Design the lever that carries the gripper of a classroom robot. Measured from the elbow axis, the wrist's M3 screw is 110 mm ahead and the M3 pin of a control link 56 mm behind, all three parallel and in line. At the elbow the lever turns on a brass bush 4.95 mm in diameter, with 4.3 mm between its end faces; at the wrist it is drawn tight against an 11 mm boss, and at the rear against a 12 mm bush flange. If the gripper jams, the wrist pushes across the lever with about 10 N. Three 1.2 mm servo wires must be tied along it. It works indoors, and 100 are needed each year.

Three parallel pins in one line suit a flat plate. It is PLA, printed flat and solid, because screws clamp it at both ends.

The thickness is 4 mm, which leaves 0.3 mm end float on the 4.3 mm bush. The elbow eye is reamed to 5 mm for 0.05 mm of play. The other two holes are 3.2 mm, since nothing turns in them.

The plate is about 23 mm wide near the elbow, where bending peaks, and tapers to 19 mm at the wrist. An 11 mm slot from 8 to 96 mm saves weight and leaves two rails, one of which takes the cable tie. In a jam each rail carries about 5 N over half the slot's length: 5 × 44/(4 × 4.3²/6) = 18 MPa at the narrow front end, under half of PLA's strength.

Behind the elbow the plate narrows to a 12 mm waist, then widens to a 10 mm radius round the rear pin.

The model, in OpenSCAD:

```openscad
// Forearm.

$fn = 96;

LEAD_IN = 0.3;
PIVOT_HOLE = 5;
BUSH_BORE = 3.2;
LINK_T = 4;
FOREARM_L = 110;
TAIL_L = 56;
TAIL_R = 10;
FOREARM_NOSE = 6;
FOREARM_SHOULDER = [-13, 11.5];
FOREARM_WAIST = [-33, 6];
FOREARM_TIP_HALF = 9.5;
FOREARM_SLOT = [8, 96];
FOREARM_SLOT_W = 11;
FOREARM_HOLE_X = -15.5;
FOREARM_HOLE_D = 9;

eps = 0.01;
arc_steps = 48;

function polar(length, angle, start = [0, 0]) =
    start + length * [cos(angle), sin(angle)];

// Points from angle a0 to a1, both ends included unless first = 1
function arc(centre, r, a0, a1, first = 0) =
    [for (i = [first:arc_steps]) polar(r, a0 + (a1 - a0) * i / arc_steps, centre)];

// Centre of the circle through three points
function arc_centre(a, b, c) =
    let (d = 2 * (a.x * (b.y - c.y) + b.x * (c.y - a.y) + c.x * (a.y - b.y)))
    [(a * a) * (b.y - c.y) + (b * b) * (c.y - a.y) + (c * c) * (a.y - b.y),
     (a * a) * (c.x - b.x) + (b * b) * (a.x - c.x) + (c * c) * (b.x - a.x)] / d;

nose = [FOREARM_L + FOREARM_NOSE, FOREARM_TIP_HALF];
neck = polar(TAIL_R, 68, [-TAIL_L, 0]);

// Nose fillet, tangent to the tip and to the tapered side
taper = atan2(FOREARM_SHOULDER.y - nose.y, nose.x - FOREARM_SHOULDER.x);
nose_centre = [FOREARM_L,
               nose.y + FOREARM_NOSE * tan(taper) - FOREARM_NOSE / cos(taper)];

// Waist, a hollow arc from shoulder to neck
waist_centre = arc_centre(FOREARM_SHOULDER, FOREARM_WAIST, neck);
waist_r = norm(FOREARM_WAIST - waist_centre);
from_shoulder = FOREARM_SHOULDER - waist_centre;
from_neck = neck - waist_centre;

module outline() {
    half = concat(
        arc(nose_centre, FOREARM_NOSE, 0, 90 - taper),
        arc(waist_centre, waist_r,
            atan2(from_shoulder.y, from_shoulder.x),
            atan2(from_neck.y, from_neck.x)),
        arc([-TAIL_L, 0], TAIL_R, 68, 180, first = 1)
    );
    polygon(concat(
        half,
        [for (i = [len(half) - 2:-1:0]) [half[i].x, -half[i].y]]
    ));
}

module slot() {
    hull()
        for (x = [FOREARM_SLOT[0] + FOREARM_SLOT_W / 2,
                  FOREARM_SLOT[1] - FOREARM_SLOT_W / 2])
            translate([x, 0])
                circle(d = FOREARM_SLOT_W);
}

// Through hole with a 45 degree lead-in at the top face
module lead_in_hole(d) {
    translate([0, 0, -eps])
        cylinder(d = d, h = LINK_T + 2 * eps);
    translate([0, 0, LINK_T - LEAD_IN])
        cylinder(r1 = d / 2, r2 = d / 2 + LEAD_IN + eps, h = LEAD_IN + eps);
}

difference() {
    linear_extrude(height = LINK_T)
        difference() {
            outline();
            slot();
            translate([FOREARM_HOLE_X, 0])
                circle(d = FOREARM_HOLE_D);
        }
    lead_in_hole(PIVOT_HOLE);
    for (x = [-TAIL_L, FOREARM_L])
        translate([x, 0, 0])
            lead_in_hole(BUSH_BORE);
}
```
